Design the insulation between a motor coil and one flank of its iron tooth, in a 400 V class winding that runs at about 120 °C. The tooth is 6.5 mm wide and 141 mm long, and its flank runs from 24.2 to 36.2 mm from the motor's axis; there the tooth tip juts out to 5.2 mm from the tooth's centreline and the slot's floor to 9.7 mm, where the next tooth begins. The coil is wound tightly over the insulation and reaches 6.1 mm from the centreline at the tip and 7.0 mm at the floor; with two flanks on each of twelve teeth, 288,000 are used a year. At each end of the tooth the wire turns round a moulded insulator, whose saddle is 6.4 mm wide and whose cheeks stand 12.1 mm apart.

Every tenth of a millimetre here is taken from the copper, so the liner is PET film 0.25 mm thick and not a moulded wall. It is cut flat on a steel-rule die and folded hot into a channel.

The channel's back covers the flank, and its two legs cover the tip and the slot's floor. The inner leg reaches 6.2 mm from the centreline, 1.0 mm past the iron's tip, so the coil doesn't face a bare edge. The outer leg reaches 9.2 mm, 2.2 mm past the coil, and stops 0.5 mm short of the next tooth's half, where that tooth's own liner begins in the same way.

At 144 mm it stands out 1.5 mm at each end of the core, between the saddle and the wire, so the wire is clear of the iron's edge before it bends. The section is the same all along, so one piece turned end for end fits the other flank.

The part in build123d (millimetres):

```python
"""Slot liner. A channel of film on the +x flank of the tooth along +y; the other flank takes the same, end for end."""

from build123d import *

STACK = 141
TOOTH_W = 6.5
TOOTH_TIP = 24.2
TOOTH_ROOT = 36.2
LINER_T, LINER_R, LINER_TIP, LINER_ROOT = 0.25, 0.25, 6.2, 9.2  # both legs reach past the coil, and keep it off the earthed iron
LINER_LAP = 1.5  # past each end of the core, between the wire and the iron's edge
LINER_L = STACK + 2 * LINER_LAP

flank, t = TOOTH_W / 2, LINER_T
with BuildPart() as liner:
    with BuildSketch() as channel:
        Polygon((LINER_TIP, TOOTH_TIP), (LINER_TIP, TOOTH_TIP + t), (flank + t, TOOTH_TIP + t), (flank + t, TOOTH_ROOT - t), (LINER_ROOT, TOOTH_ROOT - t),
                (LINER_ROOT, TOOTH_ROOT), (flank, TOOTH_ROOT), (flank, TOOTH_TIP), align=None)
        fillet(channel.vertices().group_by(Axis.X)[1], LINER_R)
        fillet(channel.vertices().group_by(Axis.X)[0], LINER_R + t)
    extrude(amount=LINER_L / 2, both=True)

result = liner.part
```
